Design the piece that joins a vacuum gripper to the steel stem of a palletizing robot; we need 300 a year. From the stem's axis: the stem is 25 mm in diameter and ends in a 19.9 mm pilot 5 mm long. The gripper's flat top has M6 threads at ±25 across and ±40 along. Above, on the stem's head, sit four M6 cap screws on a 50 mm circle at 45°, which must go in and out from below while the gripper is off. Fittings 20 mm across stand on the gripper at ±42 across and 65 along. Gripper and carton weigh 35 kg together, and the carton adds 75 N sideways, 260 mm below this joint.

The piece spreads the load of a 25 mm stem onto four screws, so it is a flat plate, 70 x 100 x 8 mm. S355 lets it be welded to the steel stem. It is laser-cut, its holes are drilled, and it is nickel plated after welding.

The 20 mm centre hole takes the stem's pilot and centres it for the weld. Four 6.6 mm holes at ±25 and ±40 take the gripper's screws. Four 11 mm holes on the 50 mm circle let the upper M6 screws and their driver through. They begin 19.5 mm from the axis, which leaves 2 mm beside a 5 mm weld fillet.

The side force gives 75 x 0.26 = 20 N m. Along the plate one screw row then pulls 20 / 0.08 + 172 = 420 N, 22 mm beyond the line of the 11 mm holes. Through them 48 mm of width remains, and the stress is about 18 MPa. With corners of 8 mm radius the plate stays 9 mm clear of the fittings.

CAD program (build123d, mm):

```python
"""Gripper adapter. z runs down the stem's axis: the plate's upper face, to which the stem is welded, is at z = 232, and the gripper's top at z = 240."""

import math
from dataclasses import dataclass
from build123d import *

PITCH = {3: 0.5, 4: 0.7, 5: 0.8, 6: 1, 8: 1.25, 10: 1.5, 12: 1.75, 16: 2}
TAP_DRILL = {3: 2.5, 4: 3.3, 5: 4.2, 6: 5, 8: 6.8, 10: 8.5, 12: 10.2, 16: 14}
CLEAR = {3: 3.4, 4: 4.5, 5: 5.5, 6: 6.6, 8: 9, 10: 11, 12: 13.5}
COUNTERBORE = {3: 6.5, 4: 8, 5: 10, 6: 11, 8: 15, 10: 18, 12: 20}
DRILL_POINT = 140
REAM_STOCK = 0.1
TOOL_FACE = 115
TOOL_PCD = 50
STEM = (25, 66, 9)  # shaft, head, head's thickness
STEM_PILOT = (20, 5)  # in the adapter
GRIPPER_TOP = 240
ADAPTER = (70, 100, 8)
ADAPTER_SPOTS = (50, 80)


def outline(points):
    """A face through points; a third number rounds that corner, or chamfers it if negative."""
    with BuildSketch() as sketch:
        with BuildLine():
            Polyline([p[:2] for p in points], close=True)
        make_face()
        for u, v, size in (p for p in points if len(p) > 2):
            corner = sketch.vertices().sort_by_distance((u, v, 0))[0]
            fillet(corner, size) if size > 0 else chamfer(corner, -size)
    return sketch.sketch


def about_z(points):
    """Half section of a round body about Z, from (radius, z)."""
    return Plane(origin=(0, 0, 0), x_dir=(-1, 0, 0), z_dir=(0, 1, 0)) * outline(points)


def turned(points):
    with BuildPart() as part:
        revolve(about_z(points), Axis.Z)
    return part.part


def circle_of(count, d, first=0):
    return on_circle([first + k * 360 / count for k in range(count)], d)


def on_circle(angles, d):
    return [(d / 2 * math.cos(math.radians(a)), d / 2 * math.sin(math.radians(a))) for a in angles]


def corners(u, v, at=(0, 0)):
    return [(at[0] + a * u / 2, at[1] + b * v / 2) for a, b in ((1, 1), (-1, 1), (-1, -1), (1, -1))]


def up(z, x=0):
    return Plane(origin=(x, 0, z), x_dir=(1, 0, 0), z_dir=(0, 0, 1))


def down(z, x=0):
    return Plane(origin=(x, 0, z), x_dir=(1, 0, 0), z_dir=(0, 0, -1))


@dataclass(frozen=True)
class Holes:
    """Like holes in one face, whose normal points out of the metal. Depth is that of the full diameter, or of the thread."""

    name: str
    face: Plane
    spots: list
    d: float
    depth: float
    kind: str = "drill"  # drill, tap or ream
    through: bool = False
    counterbore: tuple = ()  # diameter, depth
    countersink: float = 0  # diameter at the face
    pitch: float = 0  # if not coarse

    @property
    def lead(self):
        return self.pitch or PITCH[self.d]

    @property
    def drill(self):
        """Diameter and depth of the drilled hole."""
        if self.kind == "tap":
            return self.d - self.pitch if self.pitch else TAP_DRILL[self.d], self.depth + 2 * self.lead
        return (self.d - REAM_STOCK, self.depth + 1) if self.kind == "ream" else (self.d, self.depth)

    def places(self, rise=0):
        """Where a screw's head bears in each hole."""
        return [self.face.location * Pos(u, v, rise - (self.counterbore or (0, 0))[1]) for u, v in self.spots]


def drill(*patterns):
    """Cuts hole patterns in the part that is being built."""
    cuts = []
    for holes in patterns:
        r, (d, depth), over = holes.d / 2, holes.drill, 0.5
        points = [(0, over), (r, over)]
        if holes.counterbore:
            wide, deep = holes.counterbore
            points = [(0, over), (wide / 2, over), (wide / 2, -deep), (r, -deep)]
        if holes.countersink:
            points = [(0, 2 * over), (holes.countersink / 2 + 2 * over, 2 * over), (r, r - holes.countersink / 2)]
        if holes.through:
            points += [(r, -holes.depth - over), (0, -holes.depth - over)]
        else:
            points += [(r, -holes.depth), (d / 2, -holes.depth)] * (holes.kind != "drill")
            points += [(d / 2, -depth), (0, -depth - d / 2 / math.tan(math.radians(DRILL_POINT / 2)))]
        hole = turned(points)
        cuts += [holes.face.location * Pos(*spot) * hole for spot in holes.spots]
    add(cuts, mode=Mode.SUBTRACT)


ADAPTER_TOP = GRIPPER_TOP - ADAPTER[2]
STEM_HOLES = [
    Holes("tool screws", up(TOOL_FACE + STEM[2]), circle_of(4, TOOL_PCD, 45), CLEAR[6], STEM[2], through=True),
    Holes("tool dowel", up(TOOL_FACE + STEM[2]), on_circle([0], TOOL_PCD), 6, STEM[2], "ream", True),
]
ADAPTER_HOLES = [
    Holes("gripper screws", down(ADAPTER_TOP), corners(*ADAPTER_SPOTS), CLEAR[6], ADAPTER[2], through=True),
    Holes("stem", down(ADAPTER_TOP), [(0, 0)], STEM_PILOT[0], ADAPTER[2], through=True),
    Holes("way for the tool screws", down(ADAPTER_TOP), STEM_HOLES[0].spots, COUNTERBORE[6], ADAPTER[2], through=True),
]


def adapter_flat():
    with BuildSketch() as flat:
        RectangleRounded(*ADAPTER[:2], 8)
    return flat.face()


with BuildPart() as part:
    extrude(up(ADAPTER_TOP) * adapter_flat(), ADAPTER[2])
    drill(*ADAPTER_HOLES)

result = part.part
```
